Needed: a cover for the middle of a mower's drive wheel. It hides four wheel screws and comes off whenever the wheel is changed.

From the wheel's axis, with the outer face of the rim's web at z = 0:
- The rim's centre is a flat seat at z = 3, outside radius 12.1.
- Four screw heads, 7.6 mm wide, stand on it at radius 24 and reach z = 5.2.
- The web is 3 mm thick, can be reached from behind and has four slots at 90°, each 13 mm wide, from radius 77.4 to 81.35.
- A trim ring surrounds the cap. Its four notches, in line with the slots, end at radius 81.7. They are about 34 mm wide there and 40 mm at radius 62, and the ring's face stands at about z = 16. The notches start at z = 8.5, where these sizes hold, and widen outward by 3° a side; below them the ring's inner edge, at radius 62 to 64, runs on.
- It must stay on over rough ground and bear a thumb's push.
- Sun, mud and hosing; 100,000 a year.

Since the cap must come off at each change of wheel, it snaps into the web's slots and needs no screws. I mould it in ASA, which stands sunlight and bends enough for a snap.

The body is a cross of four hollow arms with 2 mm walls, which fill the ring's notches with a gap of 0.7 mm at their lower edge, which opens to 1.3 mm at their shoulders. One pair of arms is crowned higher than the other, and a round badge of 29 mm covers the crossing.

Under each arm's tip a leg, 12 mm wide and 1.5 mm thick at its root, goes down through the slot. Its barb catches 0.6 mm behind the web with a square face, and lets go when the leg is pressed inward from behind. Over a free length of 12 mm that bends the root by 1.5 x 1.5 x 0.6 / 12² = 0.9%, which ASA bears repeatedly. The cavity reaches down outside each leg to form the barb, so no slide is needed. For that, the leg's outer face starts flush with the arm's edge, at radius 81: if it started only 0.08 mm further in, the edge would catch the cavity's steel as the mould opens. From there down to the barb the face leans outward by 0.1 mm, a draft of half a degree.

A tube at radius 13.3 to 14.7 stands on the rim's seat, inside the screw heads. It takes a push on the badge, which would otherwise bend the arms. An arm that is pushed itself comes to rest on the ring's inner edge, 0.5 mm below it.

CAD program (build123d, mm):

```python
"""Wheel cap. z runs outward along the wheel's axis; the outer face of the rim's web, z = 0 in the brief, is at z = 188 here."""

import math
from build123d import *

CUT = Mode.SUBTRACT
FAR = 300
DRAFT = 1
WEB_Z = (185, 188)
CAP_R, CAP_Z, CAP_ARM = 81, (197, 210.5), (16.5, 25.5)
HUB_Z = (151, 188)


def both(half):
    """A whole outline from its left half."""
    return [*half, *((p[0], -p[1], *p[2:]) for p in reversed(half) if p[1])]


def oblong(x0, x1, y0, y1, r=0):
    return [(x0, y0, r), (x1, y0, r), (x1, y1, r), (x0, y1, r)]


def outline(corners, grow=0, z=0):
    """A closed wire through corners (x, y, radius), moved outward by grow. A radius shrinks to the room that it has."""
    count, spots = len(corners), [Vector(c[0], c[1], z) for c in corners]
    hand = math.copysign(1, sum(a.cross(b).Z for a, b in zip(spots, spots[1:] + spots[:1])))
    ways = [(spots[(k + 1) % count] - spots[k]).normalized() for k in range(count)]
    turns = [math.atan2(ways[k - 1].cross(ways[k]).Z, ways[k - 1].dot(ways[k])) for k in range(count)]
    outs = [(ways[k - 1] + ways[k]).cross(Vector(0, 0, hand)).normalized() for k in range(count)]
    spots = [p + out * (grow / math.cos(turn / 2)) for p, out, turn in zip(spots, outs, turns)]
    convex = [math.copysign(1, turn * hand) for turn in turns]
    wanted = [max(c[2] + s * grow, 0.3) * math.tan(abs(t) / 2) if len(c) > 2 and c[2] else 0 for c, s, t in zip(corners, convex, turns)]
    room = [min(1, 0.97 * (spots[k] - spots[k - 1]).length / (wanted[k] + wanted[k - 1] + 1e-9)) for k in range(count)]
    reach = [wanted[k] * min(room[k], room[(k + 1) % count]) for k in range(count)]
    edges = []
    for k, p in enumerate(spots):
        leave = p + ways[k] * reach[k]
        if reach[k]:
            edges.append(Edge.make_three_point_arc(p - ways[k - 1] * reach[k], p - outs[k] * (convex[k] * reach[k] * math.tan(abs(turns[k]) / 4)), leave))
        edges.append(Edge.make_line(leave, spots[(k + 1) % count] - ways[k] * reach[(k + 1) % count]))
    return Wire(edges)


def sketch(corners, grow=0, at=Plane.XY):
    return at * Face(outline(corners, grow))


def stack(corners, levels):
    """A solid through an outline at several levels (z, grow)."""
    return Solid.make_loft([outline(corners, grow, z) for z, grow in levels], ruled=True)


def slab(corners, z0, z1, grow=0, draft=DRAFT):
    """An outline at z0, drawn to z1 and narrowing by the draft."""
    return stack(corners, [(z0, grow), (z1, grow - abs(z1 - z0) * math.tan(math.radians(draft)))])


def across(profile, y0=-FAR, y1=FAR, grow=0):
    """A side profile (x, z, radius) drawn across from y0 to y1."""
    return Solid.extrude(sketch(profile, grow, Plane.XZ.offset(-y0)), (0, y1 - y0, 0))


def rod(a, b, d, d_end=None):
    """A cylinder or cone from a to b."""
    way = Vector(b) - Vector(a)
    at = Plane(a, z_dir=way)
    return Solid.make_cone(d / 2, d_end / 2, way.length, at) if d_end and d_end != d else Solid.make_cylinder(d / 2, way.length, at)


def post(spot, root, tip, d, draft=DRAFT):
    """An upright boss or cored hole, d across at its tip."""
    return rod((*spot[:2], root), (*spot[:2], tip), d + 2 * abs(tip - root) * math.tan(math.radians(draft)), d)


def section(profile):
    """The sketch (r, z, radius) of a round piece."""
    return sketch(profile, at=Plane.XZ)


def turned(profile, spot=(0, 0)):
    return Solid.revolve(section(profile), 360, Axis.Z).translate((*spot[:2], 0))


def around(shape, count, start=0):
    return [shape.rotate(Axis.Z, start + 360 * k / count) for k in range(count)]


def cap_arm():
    tip, root = CAP_ARM
    return both([(CAP_R, tip, 4), (root, root - 0.5, 60), (-root, root - 0.5, 60), (-CAP_R, tip, 4)])


def cap_body(inset=0):
    low, top = CAP_Z
    arms = []
    for angle, crown, tip, shoulder in ((0, top, 205.5, 203), (90, top - 3.5, 204.5, 202.4)):
        arch = across([(-90, 190), (90, 190), (90, tip - 1 - inset), (0, crown + 3 - inset, 420), (-90, tip - 1 - inset)])
        arms.append((stack(cap_arm(), [(low - inset, -inset), (shoulder - inset / 2, -0.3 - inset), (top + 2 - inset / 2, -9 - inset)]) & arch).rotate(Axis.Z, angle))
    return arms[0].fuse(arms[1])


BARB_Z, CAP_BADGE = WEB_Z[0] - 0.1, (29, 211.6)

low, top = CAP_Z
with BuildPart() as cap:
    add(cap_body())
    add(cap_body(2), mode=CUT)
    add(post((0, 0), top - 0.6, CAP_BADGE[1], CAP_BADGE[0]))
    # centre tube that stands on the rim, and four snap legs
    add(turned([(13.3, HUB_Z[1] + 3), (14.7, HUB_Z[1] + 3), (15, top - 0.4), (13, top - 0.4)]))
    # a leg's outer face starts flush with the arm's edge, so that the cavity's steel draws up past it
    leg = [(CAP_R - 1.5, low + 1), (CAP_R - 1.1, BARB_Z - 3), (CAP_R - 0.1, BARB_Z - 3), (CAP_R + 0.95, BARB_Z - 0.5), (CAP_R + 0.95, BARB_Z), (CAP_R + 0.1, BARB_Z), (CAP_R, low)]
    add(around(across(leg, -7, 7) & slab(oblong(70, 90, -6, 6), low + 2, 180), 4))

result = cap.part
```
